Twenty of these a year close the outer side of a rubber track unit on a 200 kg field robot and hold the outer ends of its axles, in mud and against stones. Taking y back from the machine's middle and z up from the ground (mm), M8 screws hold four road rollers at y −166, 12, 190 and 368, z 77, and a carrier roller at (−102, 261), and M10 bolts tie it to the inner side at (−190, 180), (−60, 180) and (190, 200). The front idler's axle has flats 14 across and stands at (−355, 238); it comes in from the front, and must slide back about 50 to let the endless belt on. An M8 screw then pulls it forward to tighten the belt, through a block 30 high that bears on this piece's front edge, centred at z 238. M5 fender posts sit at (−282, 295) and (121, 295), the belt's sprocket turns at (350, 202) clear of this piece, the belt's inside runs at z 22 along the ground, and one roller on a stone can put 500 N into this piece.

Stones and mud would soon scour a coating off here, so the plate is bare 304, laser-cut flat from 4 mm and brushed along its long edges. At 500 N an 8 mm screw would press on it with only 500/(8 × 4) = 16 MPa.

The idler's slot is open at the front, 14.4 mm wide and 95 mm deep. The idler goes in complete with its bearings, and there is room behind it to slacken the belt. The plate is only 4 mm deep under the slot's mouth, but about 39 mm under the axle's working place. The tension block bears on those 4 mm and on 8 mm above the slot. If its screw pulls with 1000 N, about half of that comes on the lower edge: 500/(4 × 4) = 31 MPa, which 304 bears easily.

The lower edge lies at z 48, 26 mm above the belt's inside, so that mud can fall out between the rollers. In front it rises at 41° with the belt. Outside corners have a radius of 10. Fender posts get 6.6 mm holes for their M5 screws, which leaves play to line up the fender.

The model, in build123d:

```python
"""Outer plate, drawn flat: x runs back from the machine's middle, y up from the ground, and z through the thickness."""

import math
from build123d import *

CLEAR = {3: 3.4, 4: 4.5, 5: 5.5, 6: 6.6, 8: 9, 10: 11, 12: 13}
EDGE = 0.3
BROKEN_FROM = 15  # on the large outside sheets, cut edges longer than this are drawn as they are brushed, broken by EDGE
BEAM_YS = (-190, -60)
BEAM_Z = 180
FENDER_SIDE_YS = (-282, 121)
FENDER_SIDE_Z = 295
TRACK_T = 12
LUG_H = 10
ROLLER_R = 55
ROAD_ROLLERS, ROLLER_PITCH, FIRST_ROLLER_Y = 4, 178, -166  # the last lies under the sprocket
ROLLER_YS = [FIRST_ROLLER_Y + k * ROLLER_PITCH for k in range(ROAD_ROLLERS)]
ROLLER_Z = ROLLER_R + TRACK_T + LUG_H
IDLER_Z = 238
DRIVE_Y = 350
DRIVE_Z = 202
PLATE_T = 4
PLATE_NOSE = -390
PLATE_CHIN = 222
PLATE_TOP = 306
PLATE_BOTTOM = 48
APPROACH = 41  # the slope of the track's front
SLOT_END = -295
AXLE_FLATS = 14
STAY_Y, STAY_Z = 190, 200
CARRIER_Y, CARRIER_Z = -102, 261  # the carrier roller's axle
STAYS = [(y, BEAM_Z) for y in BEAM_YS] + [(STAY_Y, STAY_Z)]


def hole(places, d, depth):
    """Holes that go in against each place's z."""
    with Locations(*places):
        Cylinder(d / 2, depth, align=(Align.CENTER, Align.CENTER, Align.MAX), mode=Mode.SUBTRACT)


def cut_edges(wall, roots=()):
    """The long edges of a flat wall, on both of its faces, but for those at `roots`, where a bend or a weld begins."""
    faces = wall.faces().sort_by(SortBy.AREA)[-2:]
    return [edge for face in faces for edge in face.outer_wire().edges() if edge.length > BROKEN_FROM and all(root.distance_to(edge.center()) > 1e-3 for root in roots)]


def track_plate(edge):
    knee = PLATE_NOSE + (PLATE_CHIN - PLATE_BOTTOM) / math.tan(math.radians(APPROACH))
    with BuildSketch() as plate:
        Polygon((PLATE_NOSE, PLATE_TOP), (PLATE_NOSE, PLATE_CHIN), (knee, PLATE_BOTTOM), (ROLLER_YS[-1] + 25, PLATE_BOTTOM),
                (DRIVE_Y + 65, DRIVE_Z - 35), (DRIVE_Y + 65, DRIVE_Z + 55), (STAY_Y, PLATE_TOP), align=None)
        fillet(plate.vertices(), 10)
        with Locations((PLATE_NOSE, IDLER_Z)):
            RectangleRounded(2 * (SLOT_END - PLATE_NOSE), AXLE_FLATS + 0.4, 3, mode=Mode.SUBTRACT)
    blank = extrude(plate.sketch, PLATE_T)
    if edge:
        chamfer(cut_edges(blank), edge)
    hole([*[(y, ROLLER_Z, PLATE_T) for y in ROLLER_YS], (CARRIER_Y, CARRIER_Z, PLATE_T)], CLEAR[8], PLATE_T)
    hole([(y, z, PLATE_T) for y, z in STAYS], CLEAR[10], PLATE_T)


edge = EDGE

with BuildPart() as part:
    track_plate(edge)
    hole([(y, FENDER_SIDE_Z, PLATE_T) for y in FENDER_SIDE_YS], CLEAR[6], PLATE_T)

result = part.part
```
